The cross feed screw of a surface grinder needs a bearing support on the front of the bed, with its handwheel at the outer end.

Datum is the bed's machined front seat, a round face 82 across with a bore of 44 in its middle, on the screw's axis. The bed's wall there is 22 thick. The screw runs in two sealed bearings 6003 (17 x 35 x 10), whose inner rings are clamped against a spacer cut to suit. Thrust is up to 500 N either way.

Behind the handwheel's rim, saddle and rubber apron come forward to 111 in front of the seat. The rim starts 26.5 beyond the outer bearing's face and must stay clear of them. A small pointer for the handwheel's dial needs a flat on top, 21 above the axis, around 21 behind that bearing face.

Dusty; 300 a year.

Its length follows from the saddle. With the outer bearing 97 in front of the seat, the rim starts at 97 + 26.5 = 123.5, 12 clear of the apron.

The shape is a barrel of 46 with a flange of 80, sand cast in iron and turned. That saves cutting a long barrel out of an 80 bar. A spigot 6 long fits the bed's bore and puts the screw on its axis. Four M6 screws on a circle of 62 hold the flange, with their heads sunk.

Each end has a seat of 35 for a bearing. The land between them has a bore of 30 and is 83 long, the same as the spacer, so clamping the inner rings puts no load on the balls. Thrust goes into the land's shoulders.

The pointer's flat leaves 6 of iron above the land for two M4 threads. They lie behind the bearing's seat, where the wall is thicker.

The model, in build123d:

```python
"""Cross bracket. z = 0 is the outer bearing's face, 97 in front of the bed's seat; +z points to the handwheel, and +y is up.
So DOWN points to the bed here, and FRONT points downward."""

from math import cos, radians, sin
from build123d import *

DOWN = (0, 0, -1)
FRONT = (0, -1, 0)
SIDES = (-1, 1)
CUT = Mode.SUBTRACT
CLEAR = {3: 3.4, 4: 4.5, 5: 5.5, 6: 6.6, 8: 9, 10: 11, 12: 13.5}
COUNTERBORE = {4: 8, 5: 10, 6: 11, 8: 15, 12: 20}
SINK = {d: d + 0.5 for d in COUNTERBORE}
SLIP = 0.02
CROSS_BRACKET_L, CROSS_CIRCLE = 97, 62  # so that the saddle clears the handwheel over the whole travel
PILOT_D = 44
PILOT_L = 6
BRACKET_FLANGE_D, BRACKET_FLANGE_T, BARREL_D = 80, 14, 46
QUILL_L = 170
BEARING_D = 35
BEARING_W = 10
LAND_D = 30
WHEEL_STOCK = 2.5
POINTER_HOLES, POINTER_HEEL = (-4.5, 4.5), -9
CROSS_POINTER_R = 21
CROSS_POINTER_Z = -21
LIFT_HOUSING_L = 132


def aim(at, way, turn=0):
    """A place whose z points along way."""
    return Plane(at, x_dir=(0, 1, 0) if way[0] else (1, 0, 0), z_dir=way).location * Rot(0, 0, turn)


def ring(d, count, start=0):
    return [(d / 2 * cos(radians(start + 360 * k / count)), d / 2 * sin(radians(start + 360 * k / count))) for k in range(count)]


def outline(plane, points):
    """A closed sketch through (u, v) or (u, v, corner radius)."""
    with BuildSketch() as sketch:
        Polygon(*[p[:2] for p in points], align=None)
        for u, v, radius in [p for p in points if len(p) == 3 and p[2]]:
            fillet(sketch.vertices().sort_by_distance((u, v, 0))[0], radius)
    return plane * sketch.face()


def frame(u0, u1, v0, v1, radius=0):
    return [(u0, v0, radius), (u1, v0, radius), (u1, v1, radius), (u0, v1, radius)]


def drafted(z0, z1, points, radius=0, draft=1):
    """A cast body or pocket: its outline lies at z0, it narrows toward z1, and its far edges are rounded."""
    clockwise = sum(a[0] * b[1] - a[1] * b[0] for a, b in zip(points, points[1:] + points[:1])) < 0
    with BuildPart() as body:
        extrude(outline(Plane.XY, points[::-1] if clockwise else points), amount=abs(z1 - z0), taper=draft)
        if radius:
            fillet(body.edges().group_by(Axis.Z)[-1], radius)
    return Pos(0, 0, z0) * (body.part if z1 > z0 else body.part.mirror(Plane.XY))


def block(x0, x1, y0, y1, z0, z1, mode=Mode.ADD):
    with Locations(((x0 + x1) / 2, (y0 + y1) / 2, (z0 + z1) / 2)):
        Box(abs(x1 - x0), abs(y1 - y0), abs(z1 - z0), mode=mode)


def bosses(places, way, d, length, mode=Mode.ADD):
    with Locations(*[aim(at, way) for at in places]):
        Cylinder(d / 2, length, align=(Align.CENTER, Align.CENTER, Align.MIN), mode=mode)


def holes(places, way, d, depth):
    bosses(places, way, d, depth, CUT)


def counterbored(places, way, d, depth, sink=None):
    holes(places, way, CLEAR[d], depth)
    holes(places, way, COUNTERBORE[d], sink or SINK[d])


def turned(profile, mode=Mode.ADD):
    """Revolves (diameter, z) or (diameter, z, corner radius) about Z."""
    revolve(outline(Plane.XZ, [(p[0] / 2, *p[1:]) for p in profile]), Axis.Z, mode=mode)


BRACKET_SCREWS = ring(CROSS_CIRCLE, 4, 45)
BEARING_SPANS = CROSS_SPAN, TABLE_SPAN, LIFT_SPAN = CROSS_BRACKET_L + PILOT_L, QUILL_L, LIFT_HOUSING_L


def bearing_bore(length):
    """Two seats for 6003 with a land between them, from the inner end to z = 0."""
    return [(BEARING_D + 1, -length), (BEARING_D, 0.5 - length), (BEARING_D, BEARING_W - length), (LAND_D, BEARING_W - length),
            (LAND_D, -BEARING_W), (BEARING_D, -BEARING_W), (BEARING_D, -0.5), (BEARING_D + 1, 0)]


BRACKET_FACE = BRACKET_FLANGE_T - CROSS_BRACKET_L
BRACKET_FOOT = [(PILOT_D - 2, -CROSS_SPAN), (PILOT_D - SLIP, 1 - CROSS_SPAN), (PILOT_D - SLIP, -CROSS_BRACKET_L), (BRACKET_FLANGE_D - 1, -CROSS_BRACKET_L),
                (BRACKET_FLANGE_D, 0.5 - CROSS_BRACKET_L), (BRACKET_FLANGE_D, BRACKET_FACE + 3)]
POINTER_FLAT, POINTER_SCREWS = CROSS_POINTER_Z + POINTER_HEEL - 2, [(0, CROSS_POINTER_R, CROSS_POINTER_Z + u) for u in POINTER_HOLES]


def cast_cross_bracket():
    """With stock on both ends and round the flange, out of which the pilot is turned; the mould parts along the axis."""
    rim, end = BRACKET_FLANGE_D + 2 * WHEEL_STOCK, WHEEL_STOCK + 1
    with BuildPart() as bracket:
        turned([(0, end), (BARREL_D, end), (BARREL_D + 2, BRACKET_FACE + 2, 4), (rim, BRACKET_FACE, 4), (rim, -CROSS_SPAN - end), (0, -CROSS_SPAN - end)])
        add(Part() + [Plane.YZ * drafted(0, s * rim, frame(-rim, rim, -CROSS_SPAN - end, end), draft=2) for s in SIDES], mode=Mode.INTERSECT)
    return bracket.part


with BuildPart() as bracket:
    add(cast_cross_bracket())
    turned([*BRACKET_FOOT, (BRACKET_FLANGE_D, 0), *bearing_bore(CROSS_SPAN)[::-1]], Mode.INTERSECT)
    counterbored([(x, y, BRACKET_FACE + 4) for x, y in BRACKET_SCREWS], DOWN, 6, BRACKET_FLANGE_T + 4, SINK[6] + 4)
    block(-BARREL_D, BARREL_D, CROSS_POINTER_R, BARREL_D, POINTER_FLAT, 0, CUT)
    holes(POINTER_SCREWS, FRONT, 4, CROSS_POINTER_R)

result = bracket.part
```
